- Keeps a motor's front bearing in its housing against thrust from a helical pinion: 220 N at peak, either way.
- Bearing 6004, 42 mm outside, its outer ring flush with the housing's floor. The inner ring is 27 mm across and turns, as does a 26 mm shaft collar.
- Housing floor: three M4 threads on a 56 mm circle.
- Round it: the motor housing's bore, 70 mm.
- Above it: the motor's windings, 5 mm from the floor; screw heads must fit in this too.
- It is slipped over the shaft before the 39 mm rotor goes on.
- 120 a year, indoors, dry.

Height decides this part. An M4 button head takes 2.2 mm of the 5 mm under the windings. A 2 mm plate leaves 0.8 mm of air.

A flat ring does the job, laser-cut from S235, tumbled and zinc-plated. The 36 mm bore overlaps the outer ring by 3 mm all round and stays 4.5 mm clear of the inner ring. The shaft's collar passes through it freely.

Outside it is 68 mm, which leaves 1 mm to the housing's bore and 3.7 mm of metal beyond the 4.5 mm screw holes. The thrust comes to 73 N a screw. It acts 8 mm from the screw circle, too little to bend 2 mm steel noticeably.

The model, in CadQuery:

```python
"""Bearing plate."""

import cadquery as cq

CLEAR = {3: 3.4, 4: 4.5, 5: 5.5, 6: 6.6, 8: 9, 10: 11}  # ISO 273

BEARING_PLATE = (36, 68, 2)
PLATE_SCREWS = (56, 3, 60)

bore, d, thick = BEARING_PLATE
screw_circle, count, start = PLATE_SCREWS

result = (
    cq.Workplane("XY")
    .circle(d / 2)
    .circle(bore / 2)
    .extrude(thick)
    .faces(">Z")
    .workplane(origin=(0, 0, thick))
    .polarArray(screw_circle / 2, start, 360, count)
    .hole(CLEAR[4])
)
```
